- Holds a robot's bumper bar off its front.
- Stands between two parallel flat faces, 51 mm apart: a rail 25 mm high behind, and a bar 30 mm high in front, both centred on the post's axis. The rail's edges are rounded by 5 mm, so only the middle 15 mm of its height is flat.
- An M6 screw comes from each side. The rear one projects 11.5 mm beyond its face, the front one 12 mm.
- Load: up to 1.03 kN along the axis on one post, and it may act 30 mm above the axis.
- Outdoors on dusty, wet sites.
- 120 a year.

Pure compression is no problem; tipping sets the diameter. If the post is 20 mm across, its front face pivots on an edge 9.5 mm from the screw, and a push 30 mm above the axis acts 20.5 mm beyond that edge. The screw then sees 1,030 × 20.5 / 9.5 = 2.2 kN, about a third of the preload of a stainless M6. At the rail the flat ends 7.5 mm from the screw, so the rear screw sees more: 1,030 × 22.5 / 7.5 = 3.1 kN, about half of that preload, which still holds. A 20 mm round also stays inside the 25 mm rail, though its end face overhangs the flat by 2 mm above and below.

I turn it from 6061 bar, faced to 51 mm, so both ends are square and the two posts match in length. Each end has an M6 thread 14 mm deep, for 12 mm of screw at most. That is twice the screw's diameter, which suits aluminium. The holes are blind and leave solid metal between them. The rims have a 0.5 mm chamfer.

The part in CadQuery (millimetres):

```python
"""Bumper post."""

import math
import cadquery as cq

POST_D = 20
POST_L = 51
PITCH = 1

d = 6
depth = 14
drill_d = d - PITCH
drill_depth = depth + 1.8

post_tap = (
    cq.Workplane("XZ")
    .polyline([
        (0, 0.2),
        (d / 2, 0.2),
        (d / 2, -depth),
        (drill_d / 2, -depth),
        (drill_d / 2, -drill_depth),
        (0, -drill_depth - drill_d / 2 * math.tan(math.radians(31))),
    ])
    .close()
    .revolve(360, (0, 0, 0), (0, 1, 0))
)

post = (
    cq.Workplane("XY")
    .circle(POST_D / 2)
    .extrude(POST_L)
    .faces("|Z")
    .edges()
    .chamfer(0.5)
    .cut(post_tap.rotate((0, 0, 0), (1, 0, 0), 180))
    .cut(post_tap.translate((0, 0, POST_L)))
)

result = post
```
